Driven at 1,400 rpm by a plugged-in motor shaft (38 mm, 10 mm key, 41.3 over the keyway), this shaft turns a bronze wheel at 25:1, and 2,000 are made a year. The wheel's axis is the datum, 130 mm away and square to the shaft: 50 right-hand teeth, module 4.4, 20 degrees, 36 mm wide, with gaps 7.5 mm wide at the 220 mm pitch circle. Toward the motor, a 50x20 bearing sits from 110.9 mm, a 50x8 seal from 145.5, and the motor shaft reaches in from 180 to 100; the other way, a 30 mm bearing sits from 109. The wheel pushes with 9.1 kN along the shaft, 3.3 kN away and 2.6 kN sideways, either way round, and the shaft enters from the motor side through an 80 mm bore.

Fifty teeth at 25:1 mean two starts, and the centre distance leaves a 40 mm pitch diameter with a lead of 27.65 mm. The thread is 7.25 mm thick there, which gives 0.25 of backlash. Its root is 30 mm; the wheel's forces bend it with about 330 Nm, or 125 MPa.

Bronze wants a hard, smooth partner. I turn the shaft from heat-treated 31CrMoV9, finish-cut the thread and nitride it. Without a quench the thread stays true, so its flanks only need polishing. Necks of 29.5 mm at both ends let the cutter run out.

The socket is 80 mm deep. At its bottom a 46.5 mm groove takes the chips of the keyway tool, so the shaft swells to 57 mm there, which also makes the front bearing's shoulder. The nose is the thin place, with about 2 mm over the keyway's corners and less at its tapered end. The seal's track is 0.12 mm under size, so the bearing slides over it freely.

CAD program (build123d, mm):

```python
"""Worm shaft, on its own axis: z runs toward the motor, from 0 abreast of the wheel's axis. Journals, seal track and socket are ground. The flanks are finish-cut, nitrided and polished, not carburised and ground"""

from math import pi, radians, tan
from build123d import *

CENTRES, MODULE, STARTS, TEETH, PRESSURE_ANGLE, BACKLASH = 130, 4.4, 2, 50, 20, 0.25
AXIAL_PITCH, WHEEL_PITCH_D = pi * MODULE, TEETH * MODULE
LEAD = STARTS * AXIAL_PITCH
WORM_PITCH_D = 2 * CENTRES - WHEEL_PITCH_D
WORM_TIP_D = 49
WORM_ROOT_D = 30
THREAD_T = 7.5
FRONT_BEARING = (50, 80, 20, 20, 15.5)  # 32010
REAR_BEARING = (30, 72, 20.75, 19, 14)  # 31306
INPUT_SEAL = (50, 68, 8)
TIGHT = 0.015
TRACK_STEP = 0.12  # seal tracks (h11) lie so much under size, so that the bearings pass over them freely
FLANGE_PILOT_Z = 131
NOSE_Z, SOCKET_D, SOCKET_KEY, KEY_CORNER = 173, 38.03, (10, 22.3), 0.4  # IEC 132 shaft 38 x 80, DIN 6885 keyway
SOCKET_Z, CHIP_ROOM, CHIP_ROOM_D, CENTRE_HOLE = 93, 6, 46.5, 6
BARREL_D, BARREL_Z, NECK_D, NECK_Z = 57, 82, 29.5, 64
THREAD_Z, REAR_SHOULDER, COLLAR_D, COLLAR_Z, TAIL_Z = 46, -109, 38, -99, -129
NECK_FILLET, UNDERCUT = 3, 0.25  # rounding of the necks' corners; run-out for the grinding wheel at the bearings' shoulders
NOSE_LEAD = (1.5, 3)
END_PLAY = 0.1  # cold, set within 0.025 by the shim; the warm worm takes up 0.07 of it
FRONT_SHOULDER = FLANGE_PILOT_Z - END_PLAY - FRONT_BEARING[2]


def turned(*corners):
    """A body of revolution about z, from corners (radius, z) or (radius, z, fillet)."""
    with BuildPart() as body:
        with BuildSketch(Plane.XZ) as section:
            Polygon(*[corner[:2] for corner in corners], align=None)
            for corner in corners:
                if corner[2:]:
                    fillet(section.vertices().sort_by_distance(corner[:2])[0], corner[2])
        revolve(axis=Axis.Z)
    return body.part


def ring(bore, outside, z0, z1):
    return turned((bore / 2, z0), (outside / 2, z0), (outside / 2, z1), (bore / 2, z1))


def seal_lead(track, end, lead, stock, way):
    """Corners of the cone on which a seal's lip slides up to its track."""
    drop, length = lead
    return [(track - drop, end), (track + stock, end - way * length * (1 + stock / drop))]


def worm_outline(stock=0):
    """Corners of the nose, the middle and the tail, each from its free end, with grinding stock on the journals."""
    neck, tip = NECK_D / 2, WORM_TIP_D / 2
    crest = THREAD_Z - (tip - neck)
    front, rear, track = (FRONT_BEARING[0] + TIGHT) / 2, (REAR_BEARING[0] + TIGHT) / 2, (INPUT_SEAL[0] - TRACK_STEP) / 2

    def shoulder(r, z, collar, way):
        return [(r + stock, z + way * (3 + stock / UNDERCUT)), (r - UNDERCUT, z + way * 2), (r - UNDERCUT, z, 0.8), (collar / 2, z)]

    nose = [*seal_lead(track, NOSE_Z, NOSE_LEAD, stock, 1), (track + stock, FLANGE_PILOT_Z + 1), (front + stock, FLANGE_PILOT_Z), *shoulder(front, FRONT_SHOULDER, BARREL_D, 1)]
    middle = [(COLLAR_D / 2, COLLAR_Z), (neck, COLLAR_Z + 9, NECK_FILLET), (neck, -THREAD_Z, NECK_FILLET), (tip, -crest), (tip, crest), (neck, THREAD_Z, NECK_FILLET),
              (neck, NECK_Z, NECK_FILLET), (BARREL_D / 2, BARREL_Z)]
    tail = [(rear - 1, TAIL_Z), (rear + stock, TAIL_Z + 2 * (1 + stock)), *shoulder(rear, REAR_SHOULDER, COLLAR_D, -1)]
    return nose, middle, tail


def worm_gap(diameter):
    """Axial width of the thread's groove at that diameter."""
    return AXIAL_PITCH - THREAD_T + BACKLASH + (diameter - WORM_PITCH_D) * tan(radians(PRESSURE_ANGLE))


socket, over = SOCKET_D / 2, WORM_TIP_D + 2
nose, middle, tail = worm_outline()
with BuildPart() as groove:
    with BuildLine():
        Helix(LEAD, LEAD, WORM_PITCH_D / 2)
    with BuildSketch(Plane.XZ):
        Polygon(*[(d / 2, way * worm_gap(d) / 2) for d, way in ((WORM_ROOT_D, -1), (over, -1), (over, 1), (WORM_ROOT_D, 1))], align=None)
    sweep(is_frenet=True)
with BuildPart() as worm:
    add(turned((0, NOSE_Z), *nose, *middle[::-1], *tail[::-1], (CENTRE_HOLE * tan(radians(30)), TAIL_Z), (0, TAIL_Z + CENTRE_HOLE)))
    for turn in range(-5, 3):
        add(Pos(Z=(turn + 0.5) * AXIAL_PITCH) * groove.part, mode=Mode.SUBTRACT)
    with Locations((0, 0, NOSE_Z)):
        CounterSinkHole(socket, socket + 0.5, NOSE_Z - SOCKET_Z, 90)
    add(ring(0, CHIP_ROOM_D, SOCKET_Z, SOCKET_Z + CHIP_ROOM), mode=Mode.SUBTRACT)
    with BuildSketch(Plane.XY.offset(SOCKET_Z + CHIP_ROOM)):
        RectangleRounded(SOCKET_KEY[1], SOCKET_KEY[0], KEY_CORNER, align=(Align.MIN, Align.CENTER))
    extrude(amount=NOSE_Z - SOCKET_Z, mode=Mode.SUBTRACT)

result = worm.part
```
